One arm of a vacuum robot is driven by a 15 mm wide HTD 5M belt from this pulley, which must sit on its shaft without play at whatever angle the arm is timed. Measured from the belt's middle, the shaft has a 1:12 cone that is 14.98 mm across at z −10 and narrows upward to z −1, then a relief 10.5 mm across and, from z 1, an M12 x 1 thread for a slotted nut, 22 mm across and 5.4 mm high, that seats at z 1, and it ends at z 7. The driven pulley has 30 teeth, turns equally fast and has its only rim above the belt, from z 8.5, though the two may differ by 1 mm in height; another pulley turns below z −11 and a roof begins at z 12. Peak torque is 12 N m, in vacuum with bakes at 80 °C, and the yearly need is 150.

Equal speed means 30 teeth here too. The belt then pulls with 12 N m / 0.0239 m = 0.50 kN at most, which 6061-T6 bears. The pulley is turned and its grooves are milled.

A key would fix the angle and bring play. The bore is a 1:12 cone instead, 11 mm long, which the nut draws tight at any angle. It is bored 0.02 mm under the shaft's size so that it grips. The nut lies in a pocket 32 mm wide and 7.5 mm deep, with 5 mm round it for a socket, so neither nut nor shaft stands above the pulley.

The driven pulley stops the belt above, so this one needs only a lower rim, 51 mm across. It stands 1 mm off the 15 mm teeth, which leaves 17 mm between the two rims for pulleys that differ in height. The neck in between is 40 mm across, less than the 42.3 mm at the groove floors, so the cutter runs out freely.

CAD program (CadQuery, mm):

```python
"""Inner centre pulley."""

import math
import cadquery as cq

INNER_SHAFT_D = 15
SHAFT_PLAY = 0.02  # a shaft is so much under the bores on it
TAPER, CONE_TIGHT = 12, 0.02  # 1 to 12 locks itself: pressed on so tight by 12 N m on its nut, a pulley holds 24 N m or more at whatever angle it is timed
TURRET_TEETH = 30
NUT_POCKET = (32, 7.5)
PITCH = 5
PITCH_LINE = 0.57
GROOVE_R, GROOVE_H, GROOVE_FLARE, GROOVE_TIP = 1.56, 2.16, 7, 0.48  # the floor's radius, the depth, degrees a flank, and the radius at the tips
RIM_T, RIM_H, RIM_NECK = 1.5, 2.2, 40
WIDE_BELT = 15
WIDE_FACE = 17


def disc(d, z0, z1):
    return cq.Workplane("XY", origin=(0, 0, z0)).circle(d / 2).extrude(z1 - z0)


def cone_bore(d, z0, z1):
    r = (d - CONE_TIGHT) / 2
    return (
        cq.Workplane("XZ")
        .polyline([(0, z0), (r, z0), (r - (z1 - z0) / TAPER / 2, z1), (0, z1)])
        .close()
        .revolve(360, (0, 0, 0), (0, 1, 0))
    )


def pitch_r(teeth):
    return teeth * PITCH / (2 * math.pi)


def tip_r(teeth):
    return pitch_r(teeth) - PITCH_LINE


def toothed(teeth, width):
    """Teeth about z = 0, a groove on +x."""
    flare = math.radians(GROOVE_FLARE)
    x0, y0 = -GROOVE_R * math.sin(flare), GROOVE_R * math.cos(flare)
    x1, y1 = x0 + GROOVE_H * math.cos(flare), y0 + GROOVE_H * math.sin(flare)
    groove = (
        cq.Workplane("XY")
        .moveTo(x0, y0)
        .threePointArc((-GROOVE_R, 0), (x0, -y0))
        .lineTo(x1, -y1)
        .lineTo(x1, y1)
        .close()
        .extrude(width / 2, both=True)
        .val()
    )
    grooves = (
        cq.Workplane("XY")
        .polarArray(tip_r(teeth) - GROOVE_H + GROOVE_R, 0, 360, teeth)
        .eachpoint(lambda loc: groove.moved(loc))
    )
    return (
        disc(2 * tip_r(teeth), -width / 2, width / 2)
        .cut(grooves)
        .edges("|Z")
        .filter(lambda e: math.hypot(e.Center().x, e.Center().y) > tip_r(teeth) - 0.1)
        .fillet(GROOVE_TIP)
    )


TOP = WIDE_FACE / 2
BOTTOM = -WIDE_FACE / 2 - RIM_T

result = (
    toothed(TURRET_TEETH, WIDE_BELT)
    .union(disc(RIM_NECK, -WIDE_FACE / 2, TOP))
    .union(disc(2 * (tip_r(TURRET_TEETH) + RIM_H), BOTTOM, -WIDE_FACE / 2))
    .cut(cone_bore(INNER_SHAFT_D - SHAFT_PLAY, BOTTOM, TOP))
    .cut(disc(NUT_POCKET[0], TOP - NUT_POCKET[1], TOP))
)
```
